Long side panels cover the bed of a tube-cutting machine. A coloured strip runs along their foot, clamps them to the frame and takes the knocks from shoes and trolleys. Coordinates in mm: x from the panel's middle, z from the floor.

- Panels follow each other every 1,675 mm, with 2 mm seams; the strip's seams must fall on the panels' seams.
- The panel behind is 2 mm sheet, with its lower edge at z = 210 and its upper edge at z = 600, behind the lip of a top cover. Only the screws at its foot carry it.
- Frame member behind the panel: z = 150 to 270, with M6 threads at x = ±215 and ±645, z = 222. The same screws hold panel and strip. Behind the last panel on each side, at the bed's end, the member stops 160 mm short of the seam.
- One person must be able to take it off for service.
- Painted, indoors, metal dust.
- 480 a year.

This is a flat strip of 2 mm DC01, laser-cut and powder-coated. Even at 480 a year a straight blank with four holes needs no press tool.

It is 1,673 mm long, which leaves the 2 mm seam in line with the panel's. Its lower edge is flush with the panel's at z = 210. From there it is 75 mm high, so it ends at z = 285, 15 mm above the frame member. A knock on most of its height is therefore backed by the frame, not by the loose panel. With a frame member that stops 160 mm short of the seam, the last strip on each side misses this: its end stands 159 mm beyond the member, with only the panel behind it. Even if the panel helps over its full height, the two sheets ((75 + 390) x 2²/6 = 310 mm³, yield about 200 N/mm²) bend for good at 310 x 200 / 159 = 390 N, when they have given 8 mm. That takes 390 x 0.008 / 2 = 1.6 J, and a trolley of 50 kg at 0.5 m/s brings 50 x 0.5² / 2 = 6 J. The frame's designer is therefore asked to make the member 160 mm longer there, up to the seam. It then backs the last strip to its end too, and all the strips stay alike.

The holes are 6.6 mm for M6, which takes up small errors over 1.3 m between the outer screws. They lie 12 mm above the lower edge, where the threads are. The strip weighs 1,673 x 75 x 2 mm³ x 7.85 g/cm³ = 2 kg, an easy lift for one person. But its screws also carry the panel, 1,673 x 390 x 2 mm³ x 7.85 g/cm³ = 10 kg, which drops when they are out. One person can still handle the 12 kg, if two blocks 210 mm high stand under the lower edges before the screws are loosened; the service instructions must say so.

The model, in build123d, has only the strip; the longer frame member belongs in the frame's model, and the blocks in the service instructions:

```python
"""Infeed strip."""

from build123d import *

SHEET = 2
SEAM = 2
CLEAR = {3: 3.4, 4: 4.5, 5: 5.5, 6: 6.6, 8: 9, 10: 11, 12: 13.5, 16: 17.5}
BED_HALF = 540
STRIP_LOW = 210
STRIP_TOP = 285
STRIP_SCREW_Z = 222
PANELS = {"Outfeed": (2180, 5, 485, 1520), "Middle": (1200, 3, 485, 640), "Infeed": (1675, 4, 430, 750)}  # length with one seam, screws, their pitch; the last number is not used here
CUT = Mode.SUBTRACT


def row(count, pitch, middle=0):
    return [middle + pitch * (k - (count - 1) / 2) for k in range(count)]


def block(x, y, z, mode=Mode.ADD):
    """A box; each size is a span, or a width about the origin."""
    spans = [s if isinstance(s, tuple) else (-s / 2, s / 2) for s in (x, y, z)]
    with Locations(tuple(sum(s) / 2 for s in spans)):
        Box(*(abs(b - a) for a, b in spans), mode=mode)


def boss(d, span, points=((0, 0),), plane=Plane.XY, mode=Mode.ADD):
    """Cylinders at points of a plane, over a span along its normal."""
    with Locations(*[plane.location * Pos(x, y, sum(span) / 2) for x, y in points]):
        Cylinder(d / 2, abs(span[1] - span[0]), mode=mode)


def holes(d, span, points=((0, 0),), plane=Plane.XY):
    boss(d, span, points, plane, CUT)


def strip_screws(panel):
    return row(*PANELS[panel][1:3])


panel = "Infeed"
face = -BED_HALF
top = STRIP_TOP

with BuildPart() as sheet:
    block(PANELS[panel][0] - SEAM, (face, face + SHEET), (STRIP_LOW, top))
    holes(CLEAR[6], (0, BED_HALF), [(x, STRIP_SCREW_Z) for x in strip_screws(panel)], Plane.XZ)

result = sheet.part
```
